The back of a greenhouse robot's mast is open between two uprights 108 mm apart, and a cover must keep hands and leaves out of the lift inside; 40 are needed a year. Sizes are from the mast's centreline and the floor: T-slots for M5 run at ±74 mm, other covers end at 395 mm and begin at 1,440 mm, tray brackets fill the uprights' faces outward from ±60 mm between 657 and 720 mm, and cable grommets begin at ±96 mm. It carries a clear pane of 96 × 297 mm centred at 787.5 mm, two cable-chain ends at ±45 mm with M3 screws at 1,088 and 1,108 mm, and a stop button at +45 mm, 1,290 mm up, with a 26 mm cable hole and M4 screws 21 mm above and below, which may be struck with 100 N.

Everything here lies in one plane, so a flat sheet will do: 2 mm 5052, laser-cut and powder coated, 176 mm wide and 1,043 mm high. It covers both T-slots and stops 8 mm short of the grommets. Eight M5 screws in the slots hold it, and it comes off without touching the brackets, because two notches pass them with 1 mm to spare.

The stop button is the only real load. It sits 9 mm inside the right upright's edge, so 100 N bends the sheet by 100 × 9 × 99 / 108 = 825 N mm. Over a 100 mm strip, less the 26 mm cable hole and the two 4.5 mm screw holes, that is 19 MPa, and 2 mm is enough.

The window is 64 × 265 mm, so the pane laps it by 16 mm all round. Its six screws go into clinch nuts pressed into 5.4 mm holes, as 2 mm of aluminium is thin for M4 threads. Outer corners are rounded to 3 mm.

CAD program (OpenSCAD, mm):

```openscad
// Mast cover. Closes the back of the mast; notched for the tray brackets. z = 0 is its lower edge, 396 above the floor; y = 0 is the face on the uprights.

$fn = 96;

SLOT_X = 74;
COVER_T = 2;
COVER_HALF = 88;
MAST_COVER = [396, 1439];  // from, to
WINDOW_HALF = 32;
WINDOW_Z = [655, 920];
PANE_LAP = 16;  // a clear pane keeps fingers from the lift that passes behind the window
CHAIN_X = 45;
CHAIN_END_H = 36;
CHAIN_FIXED_Z = 1080;
CLINCH_HOLE = 5.4;
BRACKET_Z = [657, 720];
MAST_STOP_Z = 1290;
PANEL_HOLE = 26;
PANEL_SCREW = 21;  // from the middle of the panel hole
CORNER_R = 3;

// Clearance holes for M3, M4 and M5
CLEARANCE_3 = 3.4;
CLEARANCE_4 = 4.5;
CLEARANCE_5 = 5.5;

function both(size, middle = 0) = [middle - size, middle + size];

// Heights are above the floor.
module holes(xs, heights, d) {
    for (x = xs, z = heights)
        translate([x, z - MAST_COVER[0]])
            circle(d = d);
}

module outline() {
    low = BRACKET_Z[0] - 1 - MAST_COVER[0];
    high = BRACKET_Z[1] + 1 - MAST_COVER[0];
    top = MAST_COVER[1] - MAST_COVER[0];
    notch = SLOT_X - 15;

    // Rounds the outer and the inner corners
    offset(r = CORNER_R) offset(r = -2 * CORNER_R) offset(delta = CORNER_R)
        polygon([
            [COVER_HALF, 0], [COVER_HALF, low], [notch, low],
            [notch, high], [COVER_HALF, high], [COVER_HALF, top],
            [-COVER_HALF, top], [-COVER_HALF, high], [-notch, high],
            [-notch, low], [-COVER_HALF, low], [-COVER_HALF, 0]
        ]);
}

module window() {
    translate([-WINDOW_HALF, WINDOW_Z[0] - MAST_COVER[0]])
        offset(r = CORNER_R) offset(delta = -CORNER_R)
            square([2 * WINDOW_HALF, WINDOW_Z[1] - WINDOW_Z[0]]);
}

translate([0, COVER_T, 0])
    rotate([90, 0, 0])
        linear_extrude(COVER_T)
            difference() {
                outline();
                window();

                // Cover screws, in the slots of the uprights
                holes(both(SLOT_X), [460, 780, 1100, 1414], CLEARANCE_5);

                // Fixed ends of the chains
                holes(both(CHAIN_X), both(10, CHAIN_FIXED_Z + CHAIN_END_H / 2), CLEARANCE_3);

                // Mast stop
                holes([CHAIN_X], both(PANEL_SCREW, MAST_STOP_Z), CLEARANCE_4);
                holes([CHAIN_X], [MAST_STOP_Z], PANEL_HOLE);

                // Clinch nuts of the pane
                holes(both(WINDOW_HALF + PANE_LAP / 2),
                      [WINDOW_Z[0], (WINDOW_Z[0] + WINDOW_Z[1]) / 2, WINDOW_Z[1]],
                      CLINCH_HOLE);
            }
```
